A cap is needed over the power connection on top of a servo motor, 5,000 a year, to keep out dust and water jets at about 110 °C and hold the lead against a 50 N pull. With zero midway between two blind M2 holes 21 mm apart across the motor, on its flat top, it covers a socket 10 × 4.4 mm and 4 mm high, whose plug rises to 6.5 mm, 6.7 mm behind, and an earth screw 5 mm across and 2.8 mm high, 8.6 mm to one side and 6.4 mm behind. The lead is already connected and leaves forward, its axis 6.5 mm up, in a soft neck 8.6 mm wide, round above and carried down to the gasket with sides that spread by 2° each, to 9 mm, so that it fills the way in below the lead; on it sits a soft block 11.6 mm wide and 10 mm high, from 3.6 to 5.75 mm in front of the holes. A 1.5 mm gasket below works at 1.2 mm, and the cap may rise 20 mm above the motor.

Heat and live terminals call for a flame-retardant, glass-filled PBT, moulded as a box 26 × 21.5 mm with 1.5 mm walls and 2° of draft.

Because the lead is already plugged in, the front wall has a slot open at the bottom, and the cap comes straight down over it. The slot is 8.3 mm wide at the lead's axis, spreads downward by the same 2° as the neck, and squeezes it by 0.15 mm a side. The front wall stops the soft block when the lead is pulled, and two ribs behind stop it when pushed.

The screws stand in side pockets outside the sealed room, so no water can follow their threads inward. The pockets are open upward and outward, which lets the mould part in two halves without slides. Under each screw a solid pad reaches 1.2 mm below the rim and meets the frame: tightening harder cannot crush the gasket below 1.2 mm.

The part in CadQuery (millimetres):

```python
"""Power outlet. z is up from the rim, which lies 1.2 mm above the motor's flat top; the lead leaves toward -y."""

import math
import cadquery as cq

CLEARANCE = {2: 2.4, 2.2: 2.6, 2.5: 2.9, 3: 3.4}  # screw: clearance hole
DRAFT = 1
GASKET_GAP = 1.2
OUTLET_WALL, OUTLET_DRAFT, OUTLET_R, OUTLET_EDGE = 1.5, 2, 2, 1.2
BAY_W, BAY_DRAFT, POCKET_W, POCKET_WALL = 10.6, 4, 4.8, 1.2
PAD_W = 4.2  # each screw clamps a solid pad beside the gasket, which fixes its squeeze
POWER_W = 26
POWER_L = 21.5
POWER_H = 11.8
POWER_FOOT = 4.4
POWER_BAY = 3.5
POWER_LEAD_Z = 5.3
POWER_SCREW_X = 10.5
POWER_SCREW = 2
BOOT_D = 8.6
GRIP_SQUEEZE = 0.15
POWER_SCREWS = [(side * POWER_SCREW_X, 0) for side in (-1, 1)]
POWER_MOUTH = cq.Plane(
    origin=(0, POWER_BAY - POWER_L / 2, POWER_LEAD_Z),
    xDir=(1, 0, 0),
    normal=(0, -math.cos(math.radians(DRAFT)), math.sin(math.radians(DRAFT))),
)  # z points out along the lead
POWER_BOX = (POWER_W, POWER_L, POWER_H, POWER_SCREWS, POWER_MOUTH)


def bay(mouth, grown=0.0):
    """The recess from whose floor the lead leaves; its cheeks lean out toward the top, and `grown` gives the wall behind it."""
    lean = math.tan(math.radians(BAY_DRAFT)) * POWER_H
    outside = cq.Workplane(mouth).workplane(offset=-grown).rect(2 * POWER_W, 2 * POWER_W).extrude(POWER_L)
    return (
        cq.Workplane("XZ")
        .polyline([(side * (BAY_W / 2 + grown + lean * rise), POWER_H * rise) for side, rise in ((-1, -0.1), (1, -0.1), (1, 1.1), (-1, 1.1))])
        .close()
        .extrude(POWER_L, both=True)
        .intersect(outside)
    )


def lead_slot(mouth, width):
    """Through the bay's floor and open below, so that the outlet comes down over a lead that is plugged in."""
    wider = POWER_H * math.tan(math.radians(OUTLET_DRAFT))
    return (
        cq.Workplane(mouth)
        .moveTo(width / 2, 0)
        .threePointArc((0, width / 2), (-width / 2, 0))
        .lineTo(-width / 2 - wider, -POWER_H)
        .lineTo(width / 2 + wider, -POWER_H)
        .close()
        .extrude(-OUTLET_WALL - 0.4)
        .intersect(cq.Workplane().box(POWER_W, POWER_L, POWER_H, centered=(True, True, False)))
    )


def grip_back(screws):
    """The grip reaches back to two ribs, which carry on the front walls of the screw pockets."""
    return screws[0][1] - POCKET_W / 2 - POCKET_WALL


def screw_pockets(screws, height, wall=0.0, draft=0):
    """Slots that run out through the sides and widen upward by the draft."""
    width = POCKET_W + 2 * wall
    top = width + 2 * height * math.tan(math.radians(draft))
    pockets = cq.Workplane()
    for x, y in screws:
        pockets = pockets.union(
            cq.Workplane("XY", origin=(x + math.copysign(POCKET_W, x), y, 0))
            .slot2D(2 * POCKET_W + width, width)
            .workplane(offset=height)
            .slot2D(2 * POCKET_W + top, top)
            .loft()
        )
    return pockets


def grip_ribs(screws, height):
    width = 2 * abs(screws[0][0]) - BOOT_D
    wider = 2 * height * math.tan(math.radians(DRAFT))
    ribs = cq.Workplane()
    for x, _ in screws:
        ribs = ribs.union(
            cq.Workplane("XY", origin=(x, grip_back(screws) + POCKET_WALL / 2, 0))
            .rect(width, POCKET_WALL)
            .workplane(offset=height)
            .rect(width + wider, POCKET_WALL + wider)
            .loft()
        )
    return ribs


def drafted_box(width, length, height, radius):
    outline = cq.Sketch().rect(width, length).vertices().fillet(radius)
    return cq.Workplane().placeSketch(outline).extrude(height, taper=OUTLET_DRAFT)


def outlet_room(width, length, height, screws, mouth):
    return (
        drafted_box(width - 2 * OUTLET_WALL, length - 2 * OUTLET_WALL, height - OUTLET_WALL, OUTLET_R / 2)
        .cut(screw_pockets(screws, height, POCKET_WALL, DRAFT))
        .cut(grip_ribs(screws, height))
        .cut(bay(mouth, OUTLET_WALL))
    )


def outlet(width, length, height, screws, mouth, screw, foot):
    """A drafted box, open below, with a pocket in each side for a screw."""
    pads = (
        screw_pockets(screws, GASKET_GAP, (PAD_W - POCKET_W) / 2)
        .translate((0, 0, -GASKET_GAP))
        .intersect(cq.Workplane().box(width, length, 4 * GASKET_GAP))
    )
    holes = (
        cq.Workplane("XY", origin=(0, 0, -2 * GASKET_GAP))
        .pushPoints(screws)
        .circle(CLEARANCE[screw] / 2)
        .extrude(height + 2 * GASKET_GAP)
    )
    return (
        drafted_box(width, length, height, OUTLET_R)
        .faces(">Z")
        .edges()
        .fillet(OUTLET_EDGE)
        .cut(screw_pockets(screws, height, draft=DRAFT).translate((0, 0, foot)))
        .union(pads)
        .cut(holes)
        .cut(bay(mouth))
        .cut(outlet_room(width, length, height, screws, mouth))
        .cut(lead_slot(mouth, BOOT_D - 2 * GRIP_SQUEEZE))
    )


result = outlet(*POWER_BOX, POWER_SCREW, POWER_FOOT)
```
